Crossed rollers run between two rails with 90° V grooves. This part spaces the rollers and carries a pinion that ties their travel to the carriage's. x runs along the rails, y across the gap and z up, from the guide's centre.
- Rail faces: y ±0.7. The groove flanks would meet at y ±2.1.
- Racks above and below: tooth tips at z ±4.
- 30 rollers, 3 mm in diameter and 2.8 mm long, axes alternately at +45° and -45°. They must stay in while the guide is open.
- Pinion: 10 mm over the teeth, 1 mm thick, bore 3 mm, at the centre.
- The rails are 250 mm long and shift by up to 83 mm against each other.
- Load along x: 0.6 N in a runaway stop (6 g at half the carriage's deceleration, estimated).
- Clean-room grease, 18 to 22 °C.
- 600 a year, two per stage.

At full shift the rails overlap by 250 - 83 = 167 mm, so the cage is 164 mm long. It is 1 mm thick and 7 mm high, which leaves 0.2 mm to each rail and 0.5 mm to the racks. I mould it in acetal, which slides well on steel and is springy enough for snap fits.

A roller measures √(3² + 2.8²) = 4.1 mm over its edges and sits in a window of 3.2 x 4.2 mm. Lips narrow the window to 3.8 mm, on the front over one half and on the back over the other. They hold the roller both ways, yet the mould opens without undercuts.

The pinion is taller than the cage and would cut it in two. A bridge 0.9 mm thick therefore passes behind it, inside one V groove, and carries a 2.8 mm axle. Its section of 1.6 mm² sees 0.6 / 1.6 = 0.4 MPa of direct stress. The load runs in the cage's mid-plane, 0.97 mm from the section's centroid, so it also bends the bridge: with a section modulus of 0.18 mm³, that adds 0.6 x 0.97 / 0.18 = 3.2 MPa. Together they stay under 4 MPa, and acetal yields at about 60 MPa. The opposite rail keeps the pinion on its axle.

CAD program (build123d, mm):

```python
"""Cage. Each roller snaps into its window, between lips that are staggered for the mould; a bridge inside one V groove carries the pinion's axle."""

from itertools import product as grid
from math import sqrt
from build123d import *

CUT = Mode.SUBTRACT


def pm(*sizes):
    return sorted({s * size for size in sizes for s in (-1, 1)})


def at(*axes):
    return list(grid(*[a if isinstance(a, list) else [a] for a in axes]))


ROLLER_D = 3
ROLLER_PITCH = 5
VEE = ROLLER_D / sqrt(2)
CAGE_L, CAGE_H, CAGE_T, PINION_ROOM = 164, 7, 1, 11
WINDOW, LIP_H, LIP_T = (3.2, 4.2), 0.2, 0.2  # a roller is 4.1 over its edges
BRIDGE_L, BRIDGE_Y, AXLE_D = 15, 1.5, 2.8
ROLLER_XS = pm(*[BRIDGE_L / 2 + 2 + i * ROLLER_PITCH for i in range(15)])
PINION_T = 1
PINION_SEAT = PINION_T / 2 + 0.1


def span(u0, u1, v0, v1, r=0, mode=Mode.ADD):
    """A rectangle of the open sketch, given by its edges."""
    with Locations(((u0 + u1) / 2, (v0 + v1) / 2)):
        return RectangleRounded(abs(u1 - u0), abs(v1 - v0), r, mode=mode) if r else Rectangle(abs(u1 - u0), abs(v1 - v0), mode=mode)


corner = VEE - 0.2
with BuildPart() as half_window:
    with BuildSketch(Plane.YZ) as section:
        span(-CAGE_T / 2, CAGE_T / 2 - LIP_T, *pm(WINDOW[1] / 2))
        chamfer(section.vertices().group_by(Axis.X)[-1], LIP_H)
        Rectangle(CAGE_T, WINDOW[1] - 2 * LIP_H)
    extrude(amount=WINDOW[0] / 2)
with BuildPart() as cage:
    with BuildSketch(Plane.XZ):
        RectangleRounded(CAGE_L, CAGE_H, 1)
    extrude(amount=CAGE_T / 2, both=True)
    with Locations(*at(ROLLER_XS, 0)), PolarLocations(0, 2):
        add(half_window.part, mode=CUT)
    with BuildSketch(Plane.YZ):
        Polygon((0, -corner), (BRIDGE_Y, BRIDGE_Y - corner), (BRIDGE_Y, corner - BRIDGE_Y), (0, corner), align=None)
    extrude(amount=BRIDGE_L / 2, both=True)
    Box(PINION_ROOM, 2 * PINION_SEAT, CAGE_H, mode=CUT)
    with BuildSketch(Plane.XZ.offset(-PINION_SEAT)):
        Circle(AXLE_D / 2)
    extrude(amount=PINION_SEAT + CAGE_T / 2)

result = cage.part
```
